- Carries a removable accessory tray on the front of a switch. The tray slides off sideways, by hand and without tools, and must not wander by itself.
- Datum: the casing's face, midway between two M4 threads that are 48 apart across.
- The tray's back plate is 70 wide and spans 8 to 31 up. It is 2.5 thick at 27 up; draft on both faces thins it to 2.4 at its upper edge and 2.2 at its lower. The tray's box projects forward from it between 12 and 27 up, so only the plate's upper and lower margins are free.
- A springy thumb tab on the tray, 14 wide, rises to 58 up. Its rear face is 8.2 forward of the casing at its root, 27 up, and by its draft 8.4 forward at 48 up. It has an upright notch, 4 wide at the root and 0.8 deep, in the middle, and a lead-in at each side.
- The tray reaches 72 forward, and may later hold release coils or switches.
- Indoors, near 690 V parts.
- Two to a switch, 4000 a year.

Four hooks and a catch in one piece make this a moulding, in flame-retardant polycarbonate.

The base is 3 mm thick and 76 wide. The hooks stand 26 mm either side of the middle, far enough apart to steady a tray that hangs 72 mm forward. Their lips reach 3 mm over the tray's margins and stop 1 mm short of its box. In thickness the tray has 0.3 mm of play at its upper edge and 0.5 at its lower, and up and down at least 0.1 at each edge, so it slides freely.

Behind each hook is a window through the base. The mould's core passes through it to form the underside of the lip, which saves slides.

A nose, 4 mm wide, stands 9.7 forward and drops into the tab's notch. With the tray upright the notch's floor is at 9.2 there, but the tray's weight tips it forward through its play, by 0.4 mm over the plate's height of 23, which carries the tab another 0.5 mm forward at the nose. A nose that ended at 9.1, just clear of the upright tray's notch, would then enter it by less than 0.3 mm, and the tray could work loose sideways. At 9.7 the nose reaches the notch's floor. To free the tray, the thumb bends the tab forward by 0.9 mm. If the hand holds the tray upright as it slides on, the tab's lead-in can run against the nose's side, and the thumb bends the tab forward then too.

The screw holes lie below the tray's plate. Above the hooks the base narrows to 24 mm, since it carries only the nose there.

The model, in build123d:

```python
"""Tray rail. The origin lies between its screws. Four hooks guide the tray sideways, and a nose catches its thumb tab."""

import math
from build123d import *

def polar(radius, degrees):
    return radius * complex(math.cos(math.radians(degrees)), math.sin(math.radians(degrees)))


def angle(way):
    return math.degrees(math.atan2(way.imag, way.real))


BOTH, DRAFT = (-1, 1), 0.5
SHUT_OFF = 3  # draft of an edge along which the halves of a mould shut on each other
TRAY_SCREW = 24
TRAY_HALF = 38
TRAY_SLIDE = (8, 31)
TRAY_CATCH = 48
TRAY_WALL = 2.5
RAIL_T = 3
RAIL_HOOK = 26
TRAY_TAB = -8.2
TRAY_NOSE = 4
TRAY_NOTCH = 0.8


def xy(place):
    return (place.real, place.imag)


def profile(*corners):
    """A face with straight sides. A corner is a place, or (place, radius)."""
    corners = [c if isinstance(c, tuple) else (c, 0) for c in corners]
    runs = []
    for k, (place, radius) in enumerate(corners):
        back, on = (corners[i % len(corners)][0] - place for i in (k - 1, k + 1))
        back, on = back / abs(back), on / abs(on)
        half = math.radians(abs(angle(on / back))) / 2
        reach = radius / math.tan(half)
        crown = place + polar(radius / math.sin(half) - radius, angle(back + on))
        runs.append((place + back * reach, crown, place + on * reach))
    return closed(runs)


def closed(runs):
    """A face from arcs (start, crown, end) and the lines between them; an arc of no length is a sharp corner."""
    edges = []
    for (start, crown, end), following in zip(runs, runs[1:] + runs[:1]):
        if abs(end - start) > 1e-6:
            edges.append(Edge.make_three_point_arc(xy(start), xy(crown), xy(end)))
        if abs(following[0] - end) > 1e-6:
            edges.append(Edge.make_line(xy(end), xy(following[0])))
    face = Face(Wire(edges))
    return face if face.normal_at().Z > 0 else -face


def rect(a0, a1, b0, b1, radius=0):
    return profile(*[(complex(a, b), radius) for a, b in ((a0, b0), (a1, b0), (a1, b1), (a0, b1))])


def field(a, b, wide, high, radius=0):
    return rect(a - wide / 2, a + wide / 2, b - high / 2, b + high / 2, radius)


def disc(a, b, diameter):
    return Face(Wire.make_circle(diameter / 2, Plane((a, b, 0))))


def prisms(faces, plane, amount, draft, mode):
    placed = [plane * face for face in (faces if isinstance(faces, list) else [faces])]
    extrude([face if amount > 0 else -face for face in placed], abs(amount), taper=draft, mode=mode)


def along_y(faces, start, end, draft=0, mode=Mode.ADD):
    """Extrudes faces of the front view (x, z) from start to end in y, in the open BuildPart. With draft they narrow toward the end."""
    prisms(faces, Plane.XZ.offset(-start), start - end, draft, mode)


CUT = Mode.SUBTRACT


def rail_hooks(half, inner, outer):
    """Four fields of the tray rail, from and to a distance beyond the edges of the tray's slide."""
    return [rect(s * RAIL_HOOK - half, s * RAIL_HOOK + half, *sorted((z + out * inner, z + out * outer))) for s in BOTH for z, out in zip(TRAY_SLIDE, BOTH)]


def rail_windows():
    return rail_hooks(8, -4, 0.4)


lip = -RAIL_T - TRAY_WALL - 0.2
with BuildPart() as rail:
    along_y(profile(*[(complex(s * u, z), 3) for s in (1, -1) for u, z in ((TRAY_HALF, -6), (TRAY_HALF, TRAY_SLIDE[1] + 6), (12, TRAY_CATCH + 6))[::s]]), 0, -RAIL_T, 1)
    along_y(rail_hooks(7, -3, 2.8), 0, lip - 2, DRAFT)
    along_y(rail_windows(), 0, lip, SHUT_OFF, CUT)
    # the nose reaches the notch's floor, which lies 0.2 further forward by the tab's draft and 0.5 by the tray's tipping
    along_y(field(0, TRAY_CATCH, TRAY_NOSE, 6, 0.3), -RAIL_T, TRAY_TAB - TRAY_NOTCH - 0.7, DRAFT)
    along_y([disc(s * TRAY_SCREW, 0, 4.6) for s in BOTH], -RAIL_T, 0, DRAFT, CUT)

result = rail.part
```
